Four of these gears run in the planetary train of a bicycle hub, so we need 80,000 a year. Each meshes with a fixed 18-tooth sun and a 54-tooth internal ring, both module 0.8 with a 20 degree pressure angle. It turns on a hard 5 mm pin, 14.4 mm from the sun's axis. The window that holds it is 11.4 mm long and 16.6 mm wide; the sun's teeth are 12 mm long and cover it. Each mesh sees 690 N in hard riding and 1,160 N at peaks. Grease is packed in once at assembly.

Centre distance and pitch leave no choice of teeth: 14.4 mm is half of 0.8 x (18 + 18), so the planet has 18. Its 16 mm tip circle clears the window by 0.3 mm a side.

The width is the free size. At 11 mm it uses the window but for 0.4 mm of float, and the root stress at peak is 1,160 / (11 x 0.8 x 0.31), about 425 MPa. This calls for case-hardened 16MnCr5. The case must stay thin, under a fifth of the module, or the small teeth would harden right through and turn brittle.

Slugs are cold headed, drilled, hobbed, hardened, and honed to 5.05 mm for a running fit on the pin. Under the teeth 3.7 mm of rim remains. Root fillets of 0.3 mm spread the bending stress, and the teeth are thinned by 0.05 mm for backlash.

The part in CadQuery (millimetres):

```python
"""Planet."""

from math import acos, cos, degrees, hypot, pi, radians, sin, tan
import cadquery as cq

MODULE, PRESSURE_ANGLE, BACKLASH, TOOTH_FILLET = 0.8, 20, 0.05, 0.3
PLANET_TEETH = 18
PLANET_W = 11
PLANET_BORE = 5.05


def polar(r, angle):
    return r * cos(radians(angle)), r * sin(radians(angle))


def gear(teeth, width, addendum=1, dedendum=1.25, backlash=BACKLASH, root_fillet=TOOTH_FILLET):
    """Involute teeth, one of them on +x."""
    pitch = MODULE * teeth / 2
    base, root, tip = pitch * cos(radians(PRESSURE_ANGLE)), pitch - dedendum * MODULE, pitch + addendum * MODULE

    def involute(r):
        angle = acos(min(1, base / r))
        return tan(angle) - angle

    def flank(r, side=1):
        angle = degrees((pi * MODULE / 2 - backlash) / (2 * pitch) + involute(pitch) - involute(r))
        return polar(r, side * angle)

    foot, start = root - 0.2, max(base, root)
    tooth = (
        cq.Workplane("XY")
        .moveTo(*flank(foot))
        .lineTo(*flank(start))
        .threePointArc(flank(pitch), flank(tip))
        .threePointArc((tip, 0), flank(tip, -1))
        .threePointArc(flank(pitch, -1), flank(start, -1))
        .lineTo(*flank(foot, -1))
        .close()
        .extrude(width)
    )
    ring = cq.Workplane("XY").polarArray(0, 0, 360, teeth).eachpoint(tooth.val())
    wheel = cq.Workplane("XY").circle(root).extrude(width).union(ring)
    if root_fillet:
        wheel = (
            wheel.edges("|Z")
            .filter(lambda edge: hypot(edge.Center().x, edge.Center().y) < root + 0.01)
            .fillet(root_fillet)
        )
    return wheel


result = (
    gear(PLANET_TEETH, PLANET_W)
    .faces(">Z")
    .workplane(origin=(0, 0, 0))
    .hole(PLANET_BORE)
)
```
